A servo hangs under the roof of a cast bay and is clamped by four M6 screws from above. Nobody can hold a spanner below, so each screw needs something to pull against that stays put by itself. 240 a year.

Sizes in mm from the screw's axis, at one corner of the servo's square flange:

- It bears on the underside of the flange, round a slot 6.6 wide.
- Two bay walls meet at a right angle, 13 and 14.5 away; their corner has a radius of 9.
- On the diagonal away from that corner is the servo's round body, 100 across, with its middle 59.4 away. It can slide 3 along one wall.
- The piece must serve all four corners.
- Load: clamping, and 105 N of belt pull on the servo besides the belt's pretension. Dry air.

A square plate that touches the bay's walls before it can turn far does the job of a spanner. It is laser-cut from 6 mm S235, tapped M6 and zinc-plated, with no further machining.

The square is 24 mm: 12 from the screw to each wall side, against walls at 13 and 14.5. It drops in freely either way round, so one shape fits all four corners. The corner that points into the bay's corner is rounded to 9, like the casting.

The opposite corner is cut off 6 mm from the screw's axis. The servo's body lies 9.4 away, and about 7.3 when it has slid toward the nut, so a gap of 1.3 mm remains while the nut sits square. Tightening turns the nut until a corner meets a wall: by 5° where that wall is 13 away, and by 14° where it is 14.5 away. At 14°, with the servo slid fully toward the nut, the gap is only 0.15 mm. The screw's play can use that up; the nut then stops against the servo's body, and still cannot turn on. Three millimetres of steel are left beside the thread there. The 6 mm thickness gives six turns of thread, ample for holding a belt-driven servo.

CAD program (CadQuery, mm):

```python
"""Corner nut."""

import cadquery as cq

CORNER_NUT = 24
CORNER_NUT_T = 6
CORNER_NUT_R = 9
CORNER_NUT_CUT = 6

# clears the servo's housing
housing = (
    cq.Workplane("XY")
    .center(-(CORNER_NUT_CUT + CORNER_NUT / 2), 0)
    .rect(CORNER_NUT, 2 * CORNER_NUT)
    .extrude(CORNER_NUT_T)
    .rotate((0, 0, 0), (0, 0, 1), 45)
)

plate = (
    cq.Workplane("XY")
    .box(CORNER_NUT, CORNER_NUT, CORNER_NUT_T, centered=(True, True, False))
    .edges("|Z and >X and >Y")
    .fillet(CORNER_NUT_R)
    .cut(housing)
    .faces(">Z")
    .workplane(origin=(0, 0, 0))
    .hole(6)
)

result = plate
```
